All the force of a truck's brake chamber passes through this hinge pin, from a fork into a lever.

- Fork: two ears 6 mm thick, outer faces 26.6 mm apart, with 12.7 mm holes.
- Lever between them: 13 mm thick, with a hardened bushing of 12.72 mm bore.
- Load: 13.3 kN across the pin. The lever rocks about 15 degrees at each stop.
- The pin must stay in through years of vibration, yet come out at the roadside with pliers and a hammer.
- Room beyond the ears: 6 mm on one side, 15 mm on the other.
- Salt water and grit.
- 50,000 a year.

The holes allow 12.6 mm, with 0.1 mm of play in the ears. Each of the two shear planes carries 6,650/125 = 53 MPa. Bending counts for more: with 20.6 mm between the ears' middles and the load spread over the lever's 13 mm, it is 13,300/4 × (20.6 − 6.5)/196 = 239 MPa.

Case-hardened 16MnCr5 takes this and gives a hard skin against the bushing. The pin is cold headed from wire, cross-drilled and hardened. It is then zinc plated and baked, so that hydrogen from plating doesn't make it brittle.

A head 19 mm wide and 3.5 mm thick stops it on the narrow side. On the other, a 2.5 mm washer and a split pin in a 3.2 mm hole hold it, as pliers can remove these and vibration can't undo them. The hole lies 18 mm from the middle, which leaves 0.5 mm between washer and hole. The tip ends 11.2 mm past the ear and is tapered to find the holes.

CAD program (FreeCAD, mm):

```python
"""Large pin."""

import FreeCAD as App
import Part
from FreeCAD import Vector

LARGE_D = 12.7
PIN_PLAY = 0.1
COTTER_PLAY = 0.5
EAR_OUT = 13.3
LARGE_TIP = 24.5
LARGE_COTTER = 3.2
LARGE_HEAD = (19, 3.5)
LARGE_WASHER = (13, 24, 2.5)
WASHER_Z = EAR_OUT + PIN_PLAY
LARGE_HOLE_Z = WASHER_Z + LARGE_WASHER[2] + COTTER_PLAY + LARGE_COTTER / 2


def turned(*points):
    """The solid of revolution of an outline of (diameter, place along the axis)."""
    outline = [Vector(d / 2, 0, at) for d, at in points]
    face = Part.Face(Part.makePolygon(outline + outline[:1]))
    return face.revolve(Vector(0, 0, 0), Vector(0, 0, 1), 360)


def pin_outline(hole, head, tip):
    (across, high), d = head, hole - PIN_PLAY
    return [(0, -EAR_OUT - high), (across - 1, -EAR_OUT - high), (across, -EAR_OUT - high + 0.5), (across, -EAR_OUT), (d, -EAR_OUT), (d, tip - d / 12), (d * 0.88, tip), (0, tip)]


hole = LARGE_D
head = LARGE_HEAD
tip = LARGE_TIP
cotter = LARGE_COTTER
cotter_z = LARGE_HOLE_Z

pin = turned(*pin_outline(hole, head, tip))
for way in (-1, 1):
    pin = pin.cut(Part.makeCylinder(cotter / 2, hole, Vector(0, 0, cotter_z), Vector(0, way, 0)))

result = pin
Part.show(result)
```
